Two inductive sensing units have to reach into a linkage chamber from a flat steel pad on its side plate. The datum is the pad's face at the lower of two M3 threads, which stand 23.2 mm apart, one above the other. The pad stands 3 mm off the plate and ends 5.5 mm behind the datum.

Both units sit 23.2 mm up, each 1 mm from what it reads: the rear one the side of a fork that slides rearward, the front one the pin of the near ram. What carries the rear unit must pass between a crank that reaches 18 mm up and a guide plate 28.2 mm up. One has its coil 6 mm to the rear, with its face 37.5 mm off the pad; the other is 7.7 mm to the front, at 10.5 mm. Each unit is 13 x 7 x 4 mm, takes an M2 screw 4.5 mm from its coil, and must not twist. The rear unit's body points rearward, the front one's forward. Their 1.4 mm leads leave through a hole in the pad, 10 mm forward and 8.3 mm up, and the rear lead must keep clear of a swinging crank. The rear signal needs about half a millimetre of adjustment each way, fore and aft. We make 600 a year.

The two faces differ in height by 27 mm, so I mill one block of 6061-T6 with two posts on a 3 mm base. Their seats lie 33.5 and 6.5 mm off the pad, which with the 4 mm units puts both faces where they belong. One piece keeps the two coils at a fixed spacing.

Each post is only 7 x 9 mm, to stay out of the linkage's way. Lips 1 mm high, 7.1 mm apart, hold the unit square, so a single M2 screw is enough.

The M3 holes are slots giving at least 0.6 mm of movement each way, along the stroke. Moving the holder shifts both signals together; the rear one is the one to set.

The rear lead would otherwise hang loose near the crank. A groove 2 x 2 mm in the holder's back takes it to the hole, and leaves 1 mm of base above it. Over the pad the lead is shut in. The rear 7.5 mm of the base, with the tall post on it, overhangs the pad; there the lead has a 3 mm gap to the side plate behind it, but the base still stands between it and the crank. From the unit down to the base the lead runs bare behind the tall post, 4.5 mm above the crank, and nothing drawn holds it there. It must be pulled straight and glued to the post's rear face, or slack could drop into the crank's way.

The model, in CadQuery:

```python
"""Sensor holder. It stands on the pad; its posts carry the sensing units in to the fork and to the near ram pin.

The solid lies with x forward, y down and z off the pad; the lower M3 thread is at (37.5, 12, 0).
The constants keep the product's frame: x forward from its rear face, y across from its middle, z up from its underside.
"""

import math
import cadquery as cq


class Bore:
    def __init__(self, d, depth, core, core_depth, mouth, pitch=0):
        self.d, self.depth, self.core, self.core_depth, self.mouth, self.pitch = d, depth, core, core_depth, mouth, pitch


DRILL_POINT = 140
ON_BASE = (True, True, False)
SIDES = (1, -1)  # far, near
WIDTH = 99
HEIGHT = 50
MID = HEIGHT / 2
PIVOT_X, PIVOT_Y = 41.5, 15.5
PIVOTS = [(PIVOT_X, s * PIVOT_Y) for s in SIDES]
RAM_Y = 31
SHORT_ARM, LONG_ARM, ARM_ANGLE, REST_ANGLE, TOGGLE_PITCH, LINK_PITCH = 13, 16.5, 120, 268.5, 17, 20
RAM_COLLAR_D = 8
FORK_W = 16
FORK_SHOULDER = 3


def polar(radius, angle, about=(0, 0)):
    return about[0] + radius * math.cos(math.radians(angle)), about[1] + radius * math.sin(math.radians(angle))


def heading(a, b):
    return math.degrees(math.atan2(b[1] - a[1], b[0] - a[0]))


CRANK = polar(LONG_ARM, REST_ANGLE - ARM_ANGLE, PIVOTS[0])
WRIST = (CRANK[0] + math.sqrt(LINK_PITCH**2 - (CRANK[1] - RAM_Y) ** 2), RAM_Y)
DEAD_CENTRE = PIVOT_X - math.sqrt(SHORT_ARM**2 - (TOGGLE_PITCH - PIVOT_Y) ** 2)  # x of the fork's pin when the linkage is at dead centre
PAD_T = 3
PAD_R = 2
LEAD_AT = (47.5, 21.3)
LEAD_D = 1.4
SENSOR_T = 4
SENSOR_GAP = 1
SENSOR_Z = 36.2
SENSOR_SCREW_AT = 4.5
SENSOR_LEAD_AT = 8.6
SENSOR_THREAD = Bore(2, 4.8, 1.6, 5.5, 2.3, 0.4)
LOCK_SIGNAL, IN_SIGNAL = 0.1, 1  # the fork's shoulder reaches one coil so far past dead centre; the other lies so far behind the ram pin
SENSORS = [(DEAD_CENTRE - LOCK_SIGNAL + FORK_SHOULDER, -FORK_W / 2 - SENSOR_GAP, -1),  # out and locked: x and y of the coil, and the way its body lies
           (WRIST[0] - IN_SIGNAL, -RAM_Y - RAM_COLLAR_D / 2 - SENSOR_GAP, 1)]  # rams in
HOLDER_Y = -WIDTH / 2 + PAD_T
HOLDER_T, HOLDER_R, LEG_X, LEG_W, LEG_BOTTOM = 3, 5.5, 37.5, 10, 9.5
POST_L, POST_W, SEAT_W, LIP_H = 7, 9, 7.1, 1  # the lips clock the sensing units
HOLDER_SCREWS = [(LEG_X, 13), (LEG_X, SENSOR_Z)]
HOLDER_CLEAR_D = 3.4
HOLDER_SETTING = 1.2
LEAD_WAY_W, LEAD_WAY_DEPTH = 2, 2  # a groove in the holder's back keeps the long lead behind the base, clear of the near crank


def holder_outline():
    """A bar under both posts and a leg for the lower screw, with a gusset over the lead's groove, clockwise."""
    rear, front = sorted(x + way * POST_L for x, _, way in SENSORS)
    top, foot, a, b = SENSOR_Z + POST_W / 2, SENSOR_Z - POST_W / 2, LEG_X - LEG_W / 2, LEG_X + LEG_W / 2
    corners = [(front, top, 0), (rear, top, 0), (rear, foot, 0), (a, foot - (a - rear), HOLDER_R), (a, LEG_BOTTOM, PAD_R), (b, LEG_BOTTOM, PAD_R), (b, foot, HOLDER_R), (front, foot, 0)]
    return [(*on_holder(x, z), r) for x, z, r in corners]


def rounded(corners, thickness):
    """A plate with a closed outline, its corners rounded."""
    plate = cq.Workplane("XY").polyline([corner[:2] for corner in corners]).close().extrude(thickness)
    for x, y, radius in corners:
        if radius:
            plate = plate.edges(cq.selectors.NearestToPointSelector((x, y, thickness / 2))).fillet(radius)
    return plate


def turned(section):
    """A section turned about z."""
    return cq.Workplane("XZ").polyline(section).close().revolve(360, (0, 0, 0), (0, 1, 0))


def point_length(d):
    return d / 2 / math.tan(math.radians(DRILL_POINT / 2))


def drilled(hole):
    """What a Bore takes away, below z = 0."""
    r, core, lead = hole.d / 2, hole.core / 2, (hole.mouth - hole.d) / 2
    tip = hole.core_depth + point_length(hole.core)
    return turned([(0, 0), (r + lead, 0), (r, -lead), (r, -hole.depth), (core, -hole.depth), (core, -hole.core_depth), (0, -tip)])


def on_holder(x, z):
    return x, MID - z


def seat_height(face):
    """Of a post's seat above the pad, for a sensing unit whose face lies at that y."""
    return face - SENSOR_T - HOLDER_Y


def lead_ends(x, face, way):
    """x and z where a lead leaves its sensing unit, and where it enters the hole in the pad."""
    return (x + way * SENSOR_LEAD_AT, SENSOR_Z), (LEAD_AT[0] + way * LEAD_D, LEAD_AT[1])


LEAD_WAY = [on_holder(x, z) for x, z in lead_ends(*SENSORS[0])]

holder = rounded(holder_outline(), HOLDER_T)

for x, face, way in SENSORS:
    seat = seat_height(face)
    post_at = on_holder(x + way * POST_L / 2, SENSOR_Z)
    screw_at = on_holder(x + way * SENSOR_SCREW_AT, SENSOR_Z)
    holder = (
        holder
        .union(cq.Workplane("XY").box(POST_L, POST_W, seat + LIP_H, centered=ON_BASE).translate((*post_at, 0)))
        .cut(cq.Workplane("XY").box(POST_L, SEAT_W, LIP_H, centered=ON_BASE).translate((*post_at, seat)))
        .cut(drilled(SENSOR_THREAD).translate((*screw_at, seat)))
    )

screw_slots = (
    cq.Workplane("XY")
    .pushPoints([on_holder(x, z) for x, z in HOLDER_SCREWS])
    .slot2D(HOLDER_SETTING + HOLDER_CLEAR_D, HOLDER_CLEAR_D)
    .extrude(HOLDER_T)
)
lead_groove = (
    cq.Workplane("XY")
    .box(math.dist(*LEAD_WAY), LEAD_WAY_W, LEAD_WAY_DEPTH, centered=(False, True, False))
    .rotate((0, 0, 0), (0, 0, 1), heading(*LEAD_WAY))
    .translate((*LEAD_WAY[0], 0))
)

result = holder.cut(screw_slots).cut(lead_groove)
```
